Each wheel of a small robot has a block that carries its axle and gearmotor and ties two deck plates together; 40 are needed a year. The datum is the axle's centre on the block's outer face. The places are given for the left wheel; the right one has the same block turned end for end, the same way up, so that ahead and behind change places. The plates lie 16 mm below and 15 mm above it, each with M2.5 screws at two places: 7 mm inward on the axle's line, and 2.5 mm inward, 26 mm ahead. The axle runs in two flanged bearings, 9 x 4 mm with a 10.3 x 1 mm flange, 11 mm over both and the outer one flush with the face. The 22 mm motor lies parallel, 18.75 mm ahead. It has a 10 x 2 mm boss, M2 threads 4 mm deep on a 17 mm circle, and a 13.5 mm shaft that must reach 8 mm beyond the face. Another motor passes 7.75 mm behind the axle. The wheel brings 64 N, 15 mm outside the face.

The gears only run well if bearing bore and motor seat are parallel and 18.75 mm apart, so both are milled in one set-up from one piece of aluminium 6061-T6.

The motor wall is 5 mm thick. The shaft then stands out 8.5 mm, and the M2.5 threads for the plates keep 1.25 mm of metal on each side. The motor's two M2 x 6 screws are sunk 2.3 mm. With their heads on the surface they would get only 1 mm of thread; now they get 3.3 mm.

Round the axle the block is 10 mm deep. Both bearings press into one straight 8.99 mm bore. One flange lies on the inner face and the other in a 1 mm recess, so they locate the axle both ways without rings or shoulders. This part is 14.5 mm wide. Its rear edge lies 7.25 mm behind the axle, which clears the other motor by 0.5 mm.

CAD program (FreeCAD, mm):

```python
"""Motor block. The axle runs along z, the outer face is z = 0, x points to the robot's rear (on the right side to its front) and y up."""

import FreeCAD as App
import Part
from FreeCAD import Vector

M2, M2_5, M3 = 2, 2.5, 3
M2_CLEAR = 2.4
PITCH = {M2: 0.4, M2_5: 0.45, M3: 0.5}
LEAD_IN = 0.3
FLOOR_Z, BAY_HEIGHT = 10, 31  # top of the bottom plate; room between the plates
M2_BORE = 4.4
AXLE_Z = 26
MODULE = 0.5
PINION_TEETH = 30
GEAR_TEETH = 45
MOTOR_Y = MODULE * (PINION_TEETH + GEAR_TEETH) / 2
MOTOR_BOSS_D = 10
MOTOR_PCD = 17
BLOCK_X, BLOCK_WALL, BLOCK_DEPTH, BLOCK_END, BLOCK_HALF = 28, 5, 10, 28.5, 7.25
BLOCK_SCREWS, BLOCK_THREAD = [(25.5, -26), (21, 0)], 6
MOTOR_SCREW_SEAT = 2.3
BEARING_D = 9
BEARING_FLANGE = 1
BEARING_SEAT_D, BEARING_RECESS_D = BEARING_D - 0.01, 12  # one N7 bore for two F684 bearings, whose flanges locate the axle both ways
DOWN = Vector(0, 0, -1)


def bore_mouths(part, d):
    """The round edges of a bore along z, lowest first."""
    edges = [e for e in part.Edges if isinstance(e.Curve, Part.Circle) and abs(2 * e.Curve.Radius - d) < 1e-3]
    return sorted(edges, key=lambda e: e.CenterOfMass.z)


def drill_depth(size, thread):
    """The core drill goes on under a blind thread."""
    return thread + 2 * PITCH[size]


def tapped_hole(size, thread):
    """A blind tapped hole that runs down from z = 0, with its core hole and the drill's point."""
    core, depth = (size - PITCH[size]) / 2, drill_depth(size, thread)
    hole = Part.makeCylinder(size / 2, thread, Vector(0, 0, 0), DOWN)
    drill = Part.makeCylinder(core, depth, Vector(0, 0, 0), DOWN)
    point = Part.makeCone(core, 0, 0.6 * core, Vector(0, 0, -depth), DOWN)
    return hole.multiFuse([drill, point]).removeSplitter()


low, high = FLOOR_Z - AXLE_Z, FLOOR_Z + BAY_HEIGHT - AXLE_Z
block = Part.makeBox(BLOCK_END + BLOCK_HALF, BAY_HEIGHT, BLOCK_WALL, Vector(-BLOCK_END, low, -BLOCK_WALL))
block = block.fuse(Part.makeBox(2 * BLOCK_HALF, BAY_HEIGHT, BLOCK_DEPTH, Vector(-BLOCK_HALF, low, -BLOCK_DEPTH))).removeSplitter()

block = block.cut(Part.makeCylinder(BEARING_SEAT_D / 2, BLOCK_DEPTH, Vector(0, 0, 0), DOWN))
block = block.cut(Part.makeCylinder(BEARING_RECESS_D / 2, BEARING_FLANGE, Vector(0, 0, 0), DOWN))
block = block.makeChamfer(LEAD_IN, bore_mouths(block, BEARING_SEAT_D))

block = block.cut(Part.makeCylinder(MOTOR_BOSS_D / 2, BLOCK_WALL, Vector(-MOTOR_Y, 0, 0), DOWN))
for y in (MOTOR_PCD / 2, -MOTOR_PCD / 2):
    block = block.cut(Part.makeCylinder(M2_CLEAR / 2, BLOCK_WALL, Vector(-MOTOR_Y, y, 0), DOWN))
    block = block.cut(Part.makeCylinder(M2_BORE / 2, MOTOR_SCREW_SEAT, Vector(-MOTOR_Y, y, 0), DOWN))
block = block.makeChamfer(LEAD_IN, [bore_mouths(block, MOTOR_BOSS_D)[-1]])

screw_hole = tapped_hole(M2_5, BLOCK_THREAD)
for x, y in BLOCK_SCREWS:
    for level, turn in ((low, 90), (high, -90)):
        place = App.Placement(Vector(y, level, x - BLOCK_X), App.Rotation(Vector(1, 0, 0), turn))
        block = block.cut(screw_hole.transformed(place.toMatrix()))

result = block.removeSplitter()
Part.show(result)
```
